A 3D printer's controller lives in a sheet-metal box on the side of the frame. This is the box's front panel.

Datum: the box's lower front corner next to the frame; x away from the frame, z up.

- Opening to close: the box's inner wall, floor and roof have their inside faces at x = 1.5, z = 1.5 and z = 198.5, with 1.5 mm inside corner radii. The side cover behind the panel ends at x = 75.
- M5 threads wait behind the panel at x, z = (27, 11.5), (27, 188.5), (63.5, 25), (63.5, 99) and (63.5, 172).
- Two USB sockets and a terminal need access. They lie within x 17.6 to 30 and z 88.5 to 134.5, with the USB mouths 4 mm and the terminal's 5 mm behind the box's front.
- Once the side cover is off, the panel must come away with leads still plugged in.
- Only 24 V inside. 20 a year.

A flat panel is enough: 1.5 mm steel, laser cut and powder coated, with no bends. It keeps 0.3 mm from wall, floor and roof, so coated edges do not bind, and runs out to x = 75 over the edge of the side cover. The corners next to the wall have 2 mm radii to clear the folded corners.

Leads must stay plugged in while the panel comes off. A closed window would trap them, so the opening is a notch that runs out through the edge next to the frame. With its screws out, the panel slides away sideways past the plugs.

The notch spans z = 88.5 to 140.5 and reaches x = 42. That leaves 12 mm beside the sockets and 6 mm above them for plug bodies. Its two inner corners have 10 mm radii.

Five 5.5 mm holes match the M5 threads. The middle one, at z = 99, holds the panel beside the notch.

CAD program (CadQuery, mm):

```python
"""Box front."""

import cadquery as cq

CLEAR = {2: 2.4, 2.5: 2.9, 3: 3.4, 4: 4.5, 5: 5.5}  # clearance holes; tapped holes are drawn at their major diameter
PANEL_T = 1.5  # box and covers
SEAM = 0.3  # gap between neighbouring panels
BOX_W = 75
BOX_H = 200
ANGLE_HOLE = 10
ANGLE_IN = PANEL_T + ANGLE_HOLE
END_ANGLE_X = 27
POST_ANGLE_Z = (25, 172)
TAB_Z = 99
BOX_WINDOW = (42, 88.5, 140.5, 10)  # right edge, bottom, top, corner radius

ROOF_ROWS = (ANGLE_IN, BOX_H - ANGLE_IN)
COVER_ROW = BOX_W - ANGLE_IN


def make_box_front():
    inner, low, high = PANEL_T + SEAM, PANEL_T + SEAM, BOX_H - PANEL_T - SEAM
    right, bottom, top, radius = BOX_WINDOW
    panel = (
        cq.Workplane("XY")
        .box(BOX_W - inner, PANEL_T, high - low, centered=False)
        .translate((inner, 0, low))
        .edges("|Y and <X")
        .fillet(2)
        .edges("|Y and >X")
        .fillet(1)
    )
    window = (
        cq.Workplane("XY")
        .box(right, PANEL_T, top - bottom, centered=False)
        .edges("|Y and >X")
        .fillet(radius)
        .translate((0, 0, bottom))
    )
    holes = (
        cq.Workplane("XZ")
        .pushPoints([*[(END_ANGLE_X, z) for z in ROOF_ROWS], *[(COVER_ROW, z) for z in (*POST_ANGLE_Z, TAB_Z)]])
        .circle(CLEAR[5] / 2)
        .extrude(-PANEL_T)
    )
    return panel.cut(window).cut(holes)


result = make_box_front()
```
